This is the fixed core of a small outrunner motor, of which 12,000 are made a year. It stands on an arm, holds the wound stator and carries the shaft's bearings. Datum: motor axis at the arm's face, heights in mm.
- Arm: three M2 screws from below on a 9 circle, 90 degrees apart, reaching 2.3 up. A hole 5 across lies under the shaft.
- Stator: bore 6.4, height 4, underside at 4.3, glued on. Its coils hang down to 3.3. Its three lead joints, side by side and 3.9 wide in all, come down to 0.1, between 5.4 and 7 from the axis and 45 degrees round from the nearest screw. The air gap outside it is only 0.2.
- Two ball bearings, 2 x 5 x 2.5, with outer faces at 0 and 9.2.
- Peak torque 34 mN·m; crash load 5 N sideways at height 15.8.
- Open to dust and air. Keep it light.

With an air gap of 0.2 mm, the bearings must be in line with each other and with the stator. That calls for turning: 6061-T6 bar, with the tube and upper seat in one setting, then turned round for the lower seat.

The seats are 4.99 mm for a light press. A land of 4.3 mm bore stops each bearing, and a 5.2 mm undercut clears its corner. This leaves 0.58 mm of wall at the upper undercut, where the 5 N crash load puts 11 N on the bearing and bends the tube with only 11 × 1.25 / 14 = 1 MPa.

The tube is 6.36 mm outside, which gives the glue 0.04 mm. A 6.9 mm step carries the stator at 4.3 mm. The glue sees 34 / (3.18 × 80) = 0.13 MPa. The foot is 2.4 mm thick, just over the screws' reach and 0.9 mm below the coils. It is milled to four legs 4 mm wide, each tapped M2; one thread is spare. The lead joints come down between two legs, 0.5 mm clear of each.

CAD program (build123d, mm):

```python
"""Motor base."""

import math
from build123d import *

M2 = 2
FOOT_PCD = 9
FOOT_T, FOOT_R, FOOT_LEG, FOOT_FILLET, TUBE_D, TUBE_TOP, SEAT_D = 2.4, 6.6, 4, 2, 6.4, 9.2, 6.9
BEARING_D = 5
BEARING_W = 2.5
BEARING_PRESS = 0.01
GLUE = 0.04
LAND_D, RELIEF_D, RELIEF_W = 4.3, 5.2, 0.5  # the shoulder between the bearings; an undercut clears each bearing's corner
STATOR_Z = 4.3
UP = (Align.CENTER, Align.CENTER, Align.MIN)
DOWN = (Align.CENTER, Align.CENTER, Align.MAX)


def polar(r, angle):
    return r * math.cos(math.radians(angle)), r * math.sin(math.radians(angle))


def between(a, b, r):
    """The circle of radius r that touches the circles a and b of an outline; a negative r is a scallop."""
    p, q, span = abs(r - a[2]), abs(r - b[2]), math.dist(a[:2], b[:2])
    turn = math.atan2(b[1] - a[1], b[0] - a[0]) + math.copysign(math.acos((p * p + span * span - q * q) / (2 * p * span)), r)
    return a[0] + p * math.cos(turn), a[1] + p * math.sin(turn), r


def belt(circles, grow=0.0):
    """The face inside a belt laid anticlockwise round circles (x, y, r); a negative r is a hollow corner, a lone number an arc between its neighbours."""
    circles = [c if isinstance(c, tuple) else between(circles[k - 1], circles[(k + 1) % len(circles)], c) for k, c in enumerate(circles)]
    circles = [(x, y, r + grow) for x, y, r in circles]
    on = lambda c, way: Vector(c[0] + c[2] * math.sin(way), c[1] - c[2] * math.cos(way))
    pairs = list(zip(circles, circles[1:] + circles[:1]))
    ways = [math.atan2(b[1] - a[1], b[0] - a[0]) - math.asin(max(-1, min(1, round((b[2] - a[2]) / math.dist(a[:2], b[:2]), 12)))) for a, b in pairs]
    edges = []
    for (a, b), come, go in zip(pairs, ways[-1:] + ways, ways):
        sweep = (go - come) % math.tau if a[2] > 0 else -((come - go) % math.tau)
        if a[2]:
            edges.append(Edge.make_three_point_arc(on(a, come), on(a, come + sweep / 2), on(a, go)))
        if (on(a, go) - on(b, go)).length > 1e-4:
            edges.append(Edge.make_line(on(a, go), on(b, go)))
    return Face(Wire(edges))


FOOT_HOLES = [polar(FOOT_PCD / 2, 45 + 90 * k) for k in range(4)]


def foot_outline():
    leg, notch = FOOT_R - FOOT_LEG / 2, (FOOT_LEG / 2 + FOOT_FILLET) * math.sqrt(2)
    return belt([c for k in range(4) for c in ((*polar(notch, 90 * k), -FOOT_FILLET), (*polar(leg, 90 * k + 45), FOOT_LEG / 2))])


with BuildPart() as base:
    extrude(foot_outline(), FOOT_T)
    Cylinder(SEAT_D / 2, STATOR_Z, align=UP)
    Cylinder((TUBE_D - GLUE) / 2, TUBE_TOP, align=UP)
    chamfer(base.edges().sort_by(Axis.Z)[-1], 0.2)
    Hole(LAND_D / 2)
    Cylinder((BEARING_D - BEARING_PRESS) / 2, BEARING_W, align=UP, mode=Mode.SUBTRACT)
    with Locations((0, 0, TUBE_TOP)):
        Cylinder((BEARING_D - BEARING_PRESS) / 2, BEARING_W, align=DOWN, mode=Mode.SUBTRACT)
    chamfer([e for e in base.edges().filter_by(GeomType.CIRCLE) if abs(2 * e.radius - BEARING_D + BEARING_PRESS) < 1e-3 and not 0.1 < e.center().Z < TUBE_TOP - 0.1], 0.15)
    with Locations((0, 0, BEARING_W - RELIEF_W), (0, 0, TUBE_TOP - BEARING_W)):
        Cylinder(RELIEF_D / 2, RELIEF_W, align=UP, mode=Mode.SUBTRACT)
    with Locations(*FOOT_HOLES):
        Cylinder(M2 / 2, FOOT_T, align=UP, mode=Mode.SUBTRACT)

result = base.part
```
